An upright tool spindle turns in two bearings at the end of a rover's boom. Design what holds them. Five a year, for use in rain and dust.

Heights are measured from the boom's top face:
- The boom is a tube with 3 mm walls and 50 mm holes in roof and floor. The floor's underside is at -50. Four M4 threads lie in the roof on a 62 mm circle.
- Lower bearing: 42 mm outside, 12 wide, lower face at -49. Upper bearing: 32 mm outside, 9 wide, upper face at +36.
- The shaft comes in from below with both bearings pressed on.
- Turning parts: above, a 25 mm nose down to +37.5 and a 52 mm flange from +41; below, a 30 mm nose up to -51 and a 60 mm flange from -57.
- A sensor's nut comes within 42 mm of the axis on the roof.
- A tool at the ground, at -300, may be pushed sideways with 150 N.

150 N acting 300 mm below the roof would bend a 3 mm wall if only the roof held the housing. So a 50 mm spigot, 55 mm long, passes through the roof and the floor, and the two walls share the tilt as a couple of some 800 to 950 N.

A 72 mm flange, 5 mm thick, rests on the roof with four screws and clears the sensor's nut. Above it a 40 mm body rises to +39, which leaves 2 mm to the flange turning there. The spigot's end leaves 2 mm below.

Both seats open downward, as the shaft comes from there. A circlip groove under the lower bearing holds the shaft. The upper bearing has 0.5 mm to spare beneath a small lip, so the pair is never clamped. The walls round both seats are about 4 mm.

Turned from 6061-T6, with spigot, flange face and both seats cut in one holding so that they share one axis; then anodised with both seats masked. A film of 10 to 20 µm would take 0.01 to 0.02 mm off their diameters, and the bearings have only 0.02 mm of play there.

The part in FreeCAD (millimetres):

```python
"""Bearing housing. The spindle's: its spigot reaches down through the whole boom.
Drawn upside down: z = 0 is the boom's top face, and z points down."""

import math
import FreeCAD as App
import Part
from FreeCAD import Vector

CLEAR = {3: 3.4, 4: 4.5, 5: 5.5, 6: 6.6, 8: 9}  # clearance holes, by thread
LEAD_IN = 0.5  # chamfer on shafts and bores
EDGE = 0.3
RELIEF = 1
SLIP = 0.04  # comes off a shaft or spigot that is pushed in by hand
BEARINGS = {10: (26, 8, 15.1), 12: (28, 8, 17.1), 15: (32, 9, 20.4), 20: (42, 12, 27)}  # 6000, 6001, 6002 and 6004, by bore: outside, width, inner ring
CIRCLIPS = {26: (1.2, 27.2, 1.3, 4.4), 32: (1.2, 33.7, 1.3, 5.4), 42: (1.75, 44.5, 1.85, 5.9)}  # DIN 472, by bore: thickness, groove, its width, lug
IDLER_BORE, TAIL_BORE, SHAFT_BORE, TOOL_BORE = BEARINGS
SHAFT_PLAY = 0.02
HOUSING_FLANGE_T, HOUSING_SCREW, HOUSING_LIP, HOUSING_LEDGE, HOUSING_PLAY = 5, 4, 2.5, 2, 0.5
HOUSING_SPIGOT, HOUSING_NOSE, HOUSING_FLANGE, HOUSING_PCD, HOUSING_D, HOUSING_FACE, HOUSING_SPAN = 50, 55, 72, 62, 40, 49, 85


def polar(radius, degrees):
    return radius * math.cos(math.radians(degrees)), radius * math.sin(math.radians(degrees))


def bolt_circle(pcd):
    return [polar(pcd / 2, 45 + 90 * k) for k in range(4)]


def housing_bores(face, span, large, small):
    """Diameter and floor of the large bearing's seat, of the way on, and of the small one's seat, where it floats."""
    (large_d, large_w, _), (small_d, small_w, _) = BEARINGS[large], BEARINGS[small]
    return [(large_d + SHAFT_PLAY, face - large_w), (small_d + 2 * LEAD_IN, face - span + small_w + 2 * HOUSING_PLAY), (small_d + SHAFT_PLAY, face - span - HOUSING_PLAY)]


def bearing_housing(spigot, nose, flange, pcd, body, face, span, large, small):
    """The flange seats on z = 0. The shaft goes in through the spigot with both bearings on it, and a circlip holds the large one."""
    seat, way, tail = housing_bores(face, span, large, small)
    _, groove, slot, _ = CIRCLIPS[BEARINGS[large][0]]
    long = HOUSING_LIP - tail[1]
    spigot_r = (spigot - SLIP) / 2
    ledge_r = BEARINGS[small][0] / 2 - HOUSING_LEDGE
    profile = [
        # the small bearing's seat, and the way to it
        (ledge_r, -long),
        (ledge_r, tail[1]),
        (tail[0] / 2, tail[1]),
        (tail[0] / 2, way[1] - (way[0] - tail[0]) / 2),
        (way[0] / 2, way[1]),
        (way[0] / 2, seat[1]),
        # the large bearing's seat, with the circlip's groove
        (seat[0] / 2, seat[1]),
        (seat[0] / 2, face),
        (groove / 2, face),
        (groove / 2, face + slot),
        (seat[0] / 2, face + slot),
        (seat[0] / 2, nose - EDGE),
        (seat[0] / 2 + EDGE, nose),
        # the spigot, with a relief at its shoulder
        (spigot_r - LEAD_IN, nose),
        (spigot_r, nose - LEAD_IN),
        (spigot_r, RELIEF),
        (spigot_r - EDGE, RELIEF),
        (spigot_r - EDGE, 0),
        # the flange and the body
        (flange / 2, 0),
        (flange / 2, -HOUSING_FLANGE_T),
        (body / 2, -HOUSING_FLANGE_T),
        (body / 2, -long + LEAD_IN),
        (body / 2 - LEAD_IN, -long),
    ]
    points = [Vector(r, 0, z) for r, z in profile]
    wire = Part.makePolygon(points + points[:1])
    housing = Part.Face(wire).revolve(Vector(0, 0, 0), Vector(0, 0, 1), 360)
    for x, y in bolt_circle(pcd):
        housing = housing.cut(Part.makeCylinder(CLEAR[HOUSING_SCREW] / 2, HOUSING_FLANGE_T + 2, Vector(x, y, -HOUSING_FLANGE_T - 1)))
    return housing


SPINDLE_HOUSING = dict(spigot=HOUSING_SPIGOT, nose=HOUSING_NOSE, flange=HOUSING_FLANGE, pcd=HOUSING_PCD, body=HOUSING_D, face=HOUSING_FACE, span=HOUSING_SPAN, large=TOOL_BORE, small=SHAFT_BORE)

result = bearing_housing(**SPINDLE_HOUSING)
Part.show(result)
```
